- Locks a dispensing needle onto the outlet cone of a small adhesive pump.
- Datum: the cone's tip; distances run back toward the pump.
- Needle: Luer lock hub to ISO 80369-7, with two lugs 7.8 mm across on a 6.3 mm barrel. When tight, its mouth is 5.5 mm back. The standard wants the cone to stand 2.1 mm proud of this part.
- Pump outlet: male thread M7 × 0.75 from 10.1 to 16.1 mm, then an O-ring 5.8 × 1 in a groove, then an 11 mm shoulder at 18.1 mm.
- The O-ring's friction should keep this part in place when a needle is unscrewed.
- A spinning chuck passes 7 mm from the axis at the needle end.
- Delivery pressure up to 20 bar.
- 150 a year, changed by hand.

A needle under 20 bar is pushed off with 2 MPa × π/4 × 4.3² = 29 N, and the lugs pass this to the sleeve. Acetal carries it easily and doesn't react with adhesive. As a separate ring, open at both ends, it can be turned and threaded with ordinary tools; a lock thread cut around a fixed cone would have to be made in a gap of about 1.5 mm.

The lock thread has two starts, 5 mm lead, a 7 mm crest and an 8 mm root, as the standard's lugs need. It runs out into an 8.1 mm relief. Behind that, an M7 × 0.75 thread holds the sleeve on the outlet, and a 7.4 mm counterbore squeezes the O-ring.

The outside is 9.5 mm, which leaves 0.75 mm over the thread's root and more than 2 mm to the chuck. A 10 mm collar gives the rear end more wall around the O-ring. One small slot opens the relief at the front.

The model, in CadQuery:

```python
"""Luer sleeve. z = 0 is its needle end, 2.1 behind the cone's tip, and z runs back toward the pump."""

from math import hypot, radians, tan
import cadquery as cq

EDGE = 0.3  # broken edge
LEAD = 0.5  # the outlet's land between O-ring groove and shoulder
END_S = 16
LUER_CREST_D = 7
LUER_ROOT_D = 8
LUER_LEAD = 5
LUER_FLANK = 25
LUER_GROOVE_W = 1.55
LUER_D = 9.5
LUER_STEP = 11
LUER_COLLAR_D = 10
LUER_LOCK_L, LUER_RELIEF_D, LUER_THREAD, LUER_THREAD_S = 5.5, 8.1, 7, 8  # the lock thread runs out in front of the M7 thread, which holds the sleeve on the pump's outlet
WINDOW_S, WINDOW_W, WINDOW_L = 6.6, 1.5, 3


def contour(*corners):
    """A turned contour of (diameter, z) from the bottom up. A third number chamfers that corner."""
    points = []
    for k, (d, z, *size) in enumerate(corners):
        if not size:
            points.append((d, z))
            continue
        for other in (corners[k - 1], corners[k + 1]):
            share = size[0] / hypot((other[0] - d) / 2, other[1] - z)
            points.append((d + (other[0] - d) * share, z + (other[1] - z) * share))
    return points


def bore(*corners):
    """The contour of a hollow. A third number on its first or last corner gives that mouth a lead-in."""
    (d0, z0, *first), *between, (d1, z1, *last) = corners
    start = [(d0 + 2 * first[0], z0), (d0, z0 + first[0])] if first else [(d0, z0)]
    end = [(d1, z1 - last[0]), (d1 + 2 * last[0], z1)] if last else [(d1, z1)]
    return contour(*start, *between, *end)


def section(points):
    """The half section between a contour and the axis."""
    points = [(0, points[0][1])] * (points[0][0] > 0) + list(points) + [(0, points[-1][1])] * (points[-1][0] > 0)
    return cq.Workplane("XZ").polyline([(d / 2, z) for d, z in points]).close()


RELIEF_W = 1.5
LUER_RING = (5.8, 1)
LUER_GROOVE = -LEAD - RELIEF_W
LUER_THREAD_TOP, LUER_RING_D, LUER_SLOPE = END_S + LUER_GROOVE, LUER_RING[0] + 1.6, tan(radians(LUER_FLANK))
LUER_SKIN = contour((0, 0), (LUER_D, 0, EDGE), (LUER_D, LUER_STEP), (LUER_COLLAR_D, LUER_STEP), (LUER_COLLAR_D, END_S, EDGE), (0, END_S))
LUER_HOLLOW = bore((LUER_CREST_D, 0), (LUER_CREST_D, LUER_LOCK_L), (LUER_RELIEF_D, LUER_LOCK_L), (LUER_RELIEF_D, LUER_THREAD_S), (LUER_THREAD, LUER_THREAD_S),
                   (LUER_THREAD, LUER_THREAD_TOP), (LUER_RING_D, LUER_THREAD_TOP), (LUER_RING_D, END_S, 0.2))


def luer_half_width(d):
    """Half the width of the lock thread's groove at a diameter."""
    return LUER_GROOVE_W / 2 + (LUER_ROOT_D - d) / 2 * LUER_SLOPE


def luer_thread():
    """The two grooves of the lock thread; they cross the sleeve's mouth, at z = 0, at +x and -x."""
    inner, root = LUER_CREST_D - 0.4, LUER_ROOT_D
    path = cq.Wire.makeHelix(LUER_LEAD, LUER_LEAD, root / 2)
    turn = (
        cq.Workplane("XZ")
        .polyline([(d / 2, side * luer_half_width(d)) for d, side in ((inner, -1), (root, -1), (root, 1), (inner, 1))])
        .close()
        .sweep(path, isFrenet=True)
    )
    below = cq.Workplane("XY", origin=(0, 0, WINDOW_S)).rect(2 * LUER_D, 2 * LUER_D).extrude(-4 * LUER_LEAD)
    return [turn.translate((0, 0, k * LUER_LEAD / 2)).intersect(below) for k in range(-2, 3)]


sleeve = section(LUER_SKIN).revolve(360, (0, 0, 0), (0, 1, 0))
sleeve = sleeve.cut(section(LUER_HOLLOW).revolve(360, (0, 0, 0), (0, 1, 0)))
for turn in luer_thread():
    sleeve = sleeve.cut(turn)
window = cq.Workplane("XZ").center(0, WINDOW_S).slot2D(WINDOW_L, WINDOW_W).extrude(LUER_D)

result = sleeve.cut(window)
```
